The side door of a wet blasting cabinet needs a rebate to seal in. The cabinet's side wall is 6 mm thick. Its opening runs from y 95 to 770 (back from the cabinet's front) and z 888 to 1,602 (up from the floor); above z 1,274 the front edge leans back 31°. Depths count inward from the wall's outside.

The door shuts flush. Its sponge seal sits on a face 17 mm deep, covers a band 9 to 34 mm in from the opening's edge, and must be squeezed from 13 mm to 9. A door switch with an M12 stem and a 17 mm head goes under the seal at y 400, z 1,582. A 450 mm cube has to pass through. Inside, floor plates lift out past the frame at a depth of 33 mm, and the hopper's rim lies at z 878. Slurry spray reaches it all shift. Yearly need: 200.

The seal's seat on the door is 17 mm deep and the squeezed seal takes 9, so the frame's sealing land lies 26 mm deep. It reaches 38 mm in from the opening's edge, 4 more than the seal's inner edge needs. That leaves a clear opening of 599 × 638. With the sloped corner, a 450 mm wide part still has 585 mm of height.

The land is 6 mm thick and ends 32 mm deep, 1 mm short of the floor plates' path. A 6 mm rim round the opening bonds to the back of the side wall, with glass tape and resin laid over the joint, from the rim's outside onto the wall: alone, so narrow a butt joint would peel. Along the sill, the rim's outside lies at z 882, only 4 mm above the hopper's rim, which leaves too little wall for tape. There the gap is filled with resin paste once the hopper is in, so that the frame is bonded to the hopper's rim as well.

A rim of the full 20 mm would leave no room for paste on the wall's rough back. Hand-laid 6 mm can vary by 1 mm, in the wall and again in the land, so the land's back could then lie 34 mm deep, 1 mm into the plates' path, and the seal would lose 1 of its 4 mm of squeeze. So the rim is 18 mm high. It is bedded in resin paste, 1 to 3 mm thick as the wall varies, with the land held 26 mm deep by a gauge from the wall's outside. The land's back is ground wherever it lies more than 32 mm deep, and the ground glass is sealed with epoxy against the slurry.

The switch hole is 12.5 mm, 20 mm from the opening's upper edge. There the switch's head lies wholly under the seal, out of the slurry.

I lay it by hand in glass mat and epoxy, as a shallow ring in an open mould. The mould's face forms the rebate, so the seal meets smooth gelcoat and not the rough side of the laminate. With straight sides and a sharp corner at the land, the ring would grip the mould, and the mat would lift off the edge and leave voids behind the gelcoat. So the sides have 2° of draft, which brings them in by 0.6 mm at the land, and the corner has a 5 mm radius. That ends 5.5 mm in from the opening's edge, 3.5 short of the seal.

The part in build123d (millimetres):

```python
"""Door frame. The rebate that the door seals in, laminated behind the side wall; z = 0 is the wall's outside."""

import math
from build123d import *

NZ = (0, 0, -1)


def tan(a):
    return math.tan(math.radians(a))


WALL = 6  # laminate of body and hopper
SLOPE_Z = 1280  # where the window slope begins
PANEL_Y, PANEL_Z = 240, 1680  # where it meets the control panel
SLOPE = math.degrees(math.atan2(PANEL_Y, PANEL_Z - SLOPE_Z))
RECESS_FRONT, RECESS_REAR, SILL_Z, LINTEL_Z, DOOR_KNEE_Z = 95, 770, 888, 1602, 1274
DOOR_RECESS = 26
RIM_BED = 2  # resin paste between the rim and the wall's rough back
REBATE_DRAFT, REBATE_R = 2, 5  # the ring leaves its mould, and the mat lies close round the edge
DOOR_R = 42
OPENING_INSET = 38
DOOR_SWITCH_Y = 400
DOOR_SWITCH_Z = 1582
CUT = Mode.SUBTRACT


def on_door(y, z):
    """A point of the side wall, from the lower rear corner of the door's recess."""
    return (y - RECESS_REAR, z - SILL_Z)


def door_outline(inset, plane=Plane.XY, radius=None):
    """The outline of the door's recess, drawn in by inset."""
    front, knee = on_door(RECESS_FRONT + inset, DOOR_KNEE_Z - inset * tan(SLOPE / 2))
    top = LINTEL_Z - SILL_Z - inset
    with BuildSketch(plane) as outline:
        Polygon((-inset, inset), (-inset, top), (front + (top - knee) * tan(SLOPE), top), (front, knee), (front, inset), align=None)
        fillet(outline.vertices(), radius or max(DOOR_R - inset, 30 - inset / 2))
    return outline.sketch


FRAME_HOLES = [(12.5, WALL, [Pos(*on_door(DOOR_SWITCH_Y, DOOR_SWITCH_Z), -DOOR_RECESS)])]


def drill_through(holes):
    """Drills the piece that is being built."""
    for diameter, wall, places in holes:
        with Locations(*places):
            Hole(diameter / 2, wall + 1)


holes = FRAME_HOLES

with BuildPart() as frame:
    extrude(door_outline(-WALL, Plane.XY.offset(-WALL - RIM_BED)), DOOR_RECESS - RIM_BED, dir=NZ)
    loft([door_outline((depth - WALL - RIM_BED) * tan(REBATE_DRAFT), Plane.XY.offset(-depth)) for depth in (0, DOOR_RECESS)], ruled=True, mode=CUT)
    fillet(frame.edges().group_by(Axis.Z)[1], REBATE_R)  # where the sides meet the land
    extrude(door_outline(OPENING_INSET), DOOR_RECESS + WALL, dir=NZ, mode=CUT)
    drill_through(holes)

result = frame.part
```
